Scissor lifts hinge on these supports, two on the floor plate and two under the deck of each lift. The hinge axis, our datum, lies 55 mm from the plate's face; the plate is 15 mm thick and drilled for an 8 mm dowel under the axis and for M10 screws 23 mm to each side, along the arms. A 30 mm pin from the neighbouring arm, 4 mm away, turns in a spherical plain bearing of 47 mm outside diameter and 18 mm width, which lets welded arm frames stand slightly askew. When a loaded lift rests on its service bar, each floor support takes 14 kN along the plate and 4 kN towards it. Yearly need: 480.

A separate, bolted support can be fitted after the lift's plates are welded, so weld distortion does not move the hinge. It is sawn from 70 × 20 mm S355 flat bar and stands 90 mm high. The foot is faced first, and the bearing's seat is bored from it, which fixes the 55 mm height.

The seat is 46.97 mm, a light press fit, and 18 mm deep. Behind it a 43 mm hole leaves a 2 mm shoulder that the bearing is pressed against. Around the seat 11.5 mm of steel remains.

The dowel can take the whole 14 kN: 280 MPa in shear, acceptable for a hardened pin. Tipping is 14 × 55 − 4 × 35 = 630 N m, which puts about 10 kN on the farther screw. Its M10 thread is 18 mm deep, and blind, so it stops short of the bearing seat.

The part in CadQuery (millimetres):

```python
"""Pivot lug. About its bore; it stands on y = -PIVOT_H."""

import cadquery as cq

SIDES = (-1, 1)
PITCH = {3: 0.5, 4: 0.7, 5: 0.8, 6: 1, 8: 1.25, 10: 1.5, 12: 1.75, 16: 2, 20: 2.5, 36: 4}
LEAD_IN = 0.6

ARM_W = 70
PIVOT_H = 55
ARM_T = 20
JOINT_D = 47
JOINT_W = 18
JOINT_SHOULDER_D = 43
JOINT_SEAT_D = JOINT_D - 0.03  # pressed in to a shoulder; the neighbouring arm, with a shim ring on its pin, stands in front of it
LUG_SCREW = 23
LUG_THREAD_L = 18
LUG_DOWEL_DEPTH = 18
DOWEL_D = 8


def blind_tap(d, depth):
    """A thread of that depth, over a core hole that is two pitches deeper and ends in the drill's point."""
    core = d - PITCH[d]
    core_depth = depth + 2 * PITCH[d]
    return (
        cq.Workplane("XY")
        .polyline([
            (0, 0),
            (d / 2, 0),
            (d / 2, depth),
            (core / 2, depth),
            (core / 2, core_depth),
            (0, core_depth + 0.3 * core),
        ])
        .close()
        .revolve(360, (0, 0, 0), (0, 1, 0))
    )


lug = (
    cq.Workplane("XY")
    .box(ARM_W, PIVOT_H + ARM_W / 2, ARM_T)
    .translate((0, (ARM_W / 2 - PIVOT_H) / 2, 0))
)

# For a spherical plain bearing, which goes in from +z down to a shoulder.
lug = (
    lug.faces(">Z")
    .workplane(origin=(0, 0, 0))
    .cboreHole(JOINT_SHOULDER_D, JOINT_SEAT_D, JOINT_W)
    .faces(">Z")
    .edges("%CIRCLE")
    .chamfer(LEAD_IN)
)

tap = blind_tap(10, LUG_THREAD_L)
for s in SIDES:
    lug = lug.cut(tap.translate((s * LUG_SCREW, -PIVOT_H, 0)))

lug = (
    lug.copyWorkplane(cq.Workplane("XZ", origin=(0, -PIVOT_H, 0)))
    .pushPoints([(0, 0)])
    .hole(DOWEL_D, LUG_DOWEL_DEPTH)
    .pushPoints([(0, 0)])
    .hole(DOWEL_D - 0.2, LUG_DOWEL_DEPTH + 2)  # the reamer's run-out
)

result = lug
```
